- Sets the end play of small bearings, and the backlash of a pair of mitre gears, in a robot's wrist.
- It sits on an 8.008 mm shaft, between a bearing's inner ring and the hub of a cam or gear.
- The inner ring is 10.6 mm outside. The seal and outer ring beyond it must not be touched.
- The gap is nominally 1 mm, but differs from one wrist to the next with the tolerances of five or six pieces.
- It turns with the shaft, in grease.
- Load: at most the pull of a tight M3 end screw, about 4 kN.
- There are four in each arm, so 800 a year.

The thickness can't be fixed on the drawing, because the gap is only known when the wrist is put together. The part is therefore a plain ring that is easily ground: 1.5 mm thick, both faces flat, no steps. The fitter measures, grinds and assembles.

The ring has 0.5 mm of stock over the nominal gap for that. Grinding only thins it, so a 1 mm ring would be too thin for every gap over 1 mm. With two bearings each up to 0.12 mm narrow and four other pieces each 0.05 mm off, the gap can reach 1.44 mm, which would leave such a ring 0.44 mm short. At 1.5 mm the blank fills even that gap, with 0.06 mm left to grind.

The outside is 10.4 mm, just under the inner ring's 10.6, so it bears on that ring and on nothing that stands still. The bore of 8.1 slides over the shaft with about 0.1 mm of play.

That leaves a face of 33 mm². Under 4 kN the pressure is 120 MPa, which C45 carries without yielding, so the setting stays as ground.

Rings are turned and parted from bar. One size serves all four places, which keeps a single bin at the bench.

CAD program (build123d, mm):

```python
"""Bearing shim."""

from build123d import *

SHIM, STOCK = 1, 0.5  # the nominal gap, and what the blank has over it for grinding
B688 = (8, 16, 5, 10.6)


def corners(profile):
    """The (r, z) corners of a turned section given as (diameter, z) or (diameter, z, chamfer)."""
    plain, out = [Vector(p[0] / 2, p[1]) for p in profile], []
    for k, p in enumerate(plain):
        sides = (plain[k - 1], plain[(k + 1) % len(plain)]) if len(profile[k]) > 2 else ()
        out += [p + (q - p).normalized() * profile[k][2] for q in sides] or [p]
    return [(p.X, p.Y) for p in out]


def section(profile):
    with BuildSketch(Plane.XZ, mode=Mode.PRIVATE) as sketch:
        Polygon(*anticlockwise(corners(profile)), align=None)
    return sketch.sketch


def anticlockwise(points):
    area = sum(a[0] * b[1] - b[0] * a[1] for a, b in zip(points, [*points[1:], points[0]]))
    return list(points) if area > 0 else list(points)[::-1]


def blank_profile(d, t, bore):
    return [(bore, 0), (d, 0), (d, t), (bore, t)]


BEARING_SHIM = blank_profile(B688[3] - 0.2, SHIM + STOCK, B688[0] + 0.1)  # ground to suit: with the end screws tight on their shafts, it sets the bearings' end play and the gears' backlash
profile = BEARING_SHIM

with BuildPart(mode=Mode.PRIVATE) as piece:
    revolve(section(profile), Axis.Z)

result = piece.part
```
